Where a robot's cable harness leaves a hollow joint, it must be tied down so that no twist or pull travels on. We need one part for three such places in each arm, 75 a year.

At two of them it sits on a steel ring with an 80 mm bore and a 122 mm outside diameter, under one of the ring's M4 screws, 55 mm from the axis. At the third there is a single M4 thread in a flat web, 42 mm from the joint's axis. The flat reaches from a clamp ring of 68 mm outside diameter to a step, 2 mm high, at 107 mm diameter. The harness comes out of the bore, turns, and runs radially outward about 27 mm above the ring's face. There it is 24 mm wide and 9 mm high, in two layers, and is held by a 4.8 mm cable tie. Allow for a 50 N tug outward. At least 45 mm is free above the ring.

A folded strip in a Z shape lifts the tie point to where the cables run. The foot takes the M4 screw, a wall rises just outside the ring's edge, and a lip 27 mm above the foot's underside reaches 22 mm further out. The harness lies on it lengthwise. The 30 mm width carries both layers flat with 3 mm to spare at each side, and the tie closes round lip and cables. With plain edges, only friction would keep the tie from sliding off the lip's end under an outward tug, and nylon slackens with time. So each side edge of the lip has a notch for the tie, 6 mm long and 2 mm deep, its middle 11 mm from the lip's end; the 26 mm left between them still carries the harness.

The tug decides the thickness. 50 N acts about 31 mm above the foot, so the section through the screw hole sees 50 × 31 / (25.5 × 1.5² / 6) = 160 MPa. Stainless 304 yields at a little over 200, so 1.5 mm is enough.

It is laser-cut, folded twice with 1.5 mm inside radius, and tumbled so that no edge cuts a cable. One screw alone lets it swing if it is loose, so the screw needs thread locker.

The model, in FreeCAD:

```python
"""Harness bracket."""

import math
import FreeCAD as App
import Part
from FreeCAD import Vector

CLEAR = {2: 2.4, 3: 3.4, 4: 4.5, 5: 5.5, 6: 6.6, 8: 9, 12: 14}

ARM_TRUNNION_OD = 122
ARM_TRUNNION_PCD = 110
HARNESS_HIGH = 27
HARNESS_LIP = 22
HARNESS_WIDE = 30
HARNESS_T = 1.5
HARNESS_NOTCH = (6, 2)  # in each side edge of the lip, to keep the tie from sliding off: long, deep

HARNESS_WALL = ARM_TRUNNION_OD / 2 + 3

t = HARNESS_T
x0, x1 = ARM_TRUNNION_PCD / 2 - 7, HARNESS_WALL
y0, y1 = -HARNESS_WIDE / 2, HARNESS_WIDE / 2
far = HARNESS_WALL + HARNESS_LIP


def bend(x, z, radius, start, end):
    """An arc about (x, z) in the side view, between two angles in degrees."""
    angles = [math.radians(a) for a in (start, (start + end) / 2, end)]
    return Part.Arc(*[Vector(x + radius * math.cos(a), y0, z + radius * math.sin(a)) for a in angles]).toShape()


def line(xa, za, xb, zb):
    return Part.LineSegment(Vector(xa, y0, za), Vector(xb, y0, zb)).toShape()


# centres of the bends at the foot of the wall and at the lip
foot_x, foot_z = x1 - 2 * t, 2 * t
lip_x, lip_z = x1 + t, HARNESS_HIGH - 2 * t

profile = Part.Wire([
    line(x0, 0, foot_x, 0),
    bend(foot_x, foot_z, 2 * t, -90, 0),
    line(x1, foot_z, x1, lip_z),
    bend(lip_x, lip_z, t, 180, 90),
    line(lip_x, HARNESS_HIGH - t, far, HARNESS_HIGH - t),
    line(far, HARNESS_HIGH - t, far, HARNESS_HIGH),
    line(far, HARNESS_HIGH, lip_x, HARNESS_HIGH),
    bend(lip_x, lip_z, 2 * t, 90, 180),
    line(x1 - t, lip_z, x1 - t, foot_z),
    bend(foot_x, foot_z, t, 0, -90),
    line(foot_x, t, x0, t),
    line(x0, t, x0, 0),
])
part = Part.Face(profile).extrude(Vector(0, y1 - y0, 0))

part = part.cut(Part.makeCylinder(CLEAR[4] / 2, 3 * t, Vector(ARM_TRUNNION_PCD / 2, 0, -t)))

(long, deep), middle = HARNESS_NOTCH, HARNESS_WALL + HARNESS_LIP / 2
for y in (y0 - 1, y1 - deep):  # notches for the tie
    part = part.cut(Part.makeBox(long, deep + 1, 3 * t, Vector(middle - long / 2, y, HARNESS_HIGH - 2 * t)))

result = part
Part.show(result)
```
